Please design the adjustable end stop of an air slide, 4,000 a year.

It runs in an M10 x 1 thread through an aluminium plate 14 thick and is locked by a nut 3 thick on the outer face. It is set from outside with a hexagon key.

At full stroke the carriage must meet the soft tip 7.5 inside the plate's inner face. From there the stop must be able to go 10 further in, with the nut still fully on its thread.

The tip is a urethane column 20 long, with a 1.5 vent right through it that lets the air out of a blind pocket. Its foot is 7.4 across and 3 long, to be gripped by 0.3. Its 6.5 shank swells to about 7.0 when struck. It must stand 3 out of the bolt and be free to give along its other 14. The worst blow is 650 N, along the axis.

There is room for 25 beyond the plate. Indoor use.

The travel gives the length. At full stroke the bolt starts 4.5 inside the plate, passes through 14 and stands 15 outside. Screwed in by 10 it still shows 5, enough for the 3 mm nut. That makes 33.5, threaded all along.

The pocket is 7.1 across and 17 deep with a flat floor. It grips the foot, clears the swollen shank and leaves 3 of the tip outside. Under the thread this leaves a wall of about 0.8, which can carry the blow in tension: 650 N over 21 mm² is 31 MPa. I choose 42CrMo4 for that thin wall and for the key's corners.

The other end has a hexagon socket of 5.1, 5 deep, for a 5 mm key. About 9 of solid steel remains between socket and pocket. Chamfers of 0.7 start the thread from either end. It is turned from bar, broached and nickel plated against rust.

The model, in FreeCAD:

```python
"""Stop bolt. M10 x 1 all along; the tip's pocket at z = 0, the key's socket at the top."""

import math

import FreeCAD as App
import Part
from FreeCAD import Vector

EDGE = 0.5  # chamfer on the mouth of the key's socket
LEAD_IN = 0.3  # chamfer on the mouth of the tip's pocket
DRILL_POINT = 140
STOP_M, STOP_L, STOP_CHAMFER = 10, 33.5, 0.7
STOP_KEY, STOP_KEY_DEPTH, STOP_KEY_DRILLED = 5.1, 5, 6.5  # for a 5 mm hexagon key
TIP_L = 20
TIP_PROUD = 3
TIP_POCKET_D = 7.1  # guides the tip and leaves it room to bulge
Z = Vector(0, 0, 1)


def point_length(d):
    return d / 2 / math.tan(math.radians(DRILL_POINT / 2))


def half_section(outline):
    """The face of a turned piece from (radius, z) corners."""
    points = [Vector(r, 0, z) for r, z in outline]
    return Part.Face(Part.makePolygon(points + points[:1]))


bolt = half_section([
    # the tip's pocket
    (0, TIP_L - TIP_PROUD),
    (TIP_POCKET_D / 2, TIP_L - TIP_PROUD),
    (TIP_POCKET_D / 2, LEAD_IN),
    (TIP_POCKET_D / 2 + LEAD_IN, 0),
    # the outside
    (STOP_M / 2 - STOP_CHAMFER, 0),
    (STOP_M / 2, STOP_CHAMFER),
    (STOP_M / 2, STOP_L - STOP_CHAMFER),
    (STOP_M / 2 - STOP_CHAMFER, STOP_L),
    # the drilled hole of the key's socket
    (STOP_KEY / 2 + EDGE, STOP_L),
    (STOP_KEY / 2, STOP_L - EDGE),
    (STOP_KEY / 2, STOP_L - STOP_KEY_DRILLED),
    (0, STOP_L - STOP_KEY_DRILLED - point_length(STOP_KEY)),
]).revolve(Vector(0, 0, 0), Z, 360)

# the hexagon, STOP_KEY across flats
corner = STOP_KEY / 2 / math.cos(math.radians(30))
hexagon = half_turns = [
    Vector(
        corner * math.cos(math.radians(60 * i)),
        corner * math.sin(math.radians(60 * i)),
        STOP_L - STOP_KEY_DEPTH,
    )
    for i in range(6)
]
socket = Part.Face(Part.makePolygon(hexagon + hexagon[:1])).extrude(Z * STOP_KEY_DEPTH)

result = bolt.cut(socket).removeSplitter()
Part.show(result)
```
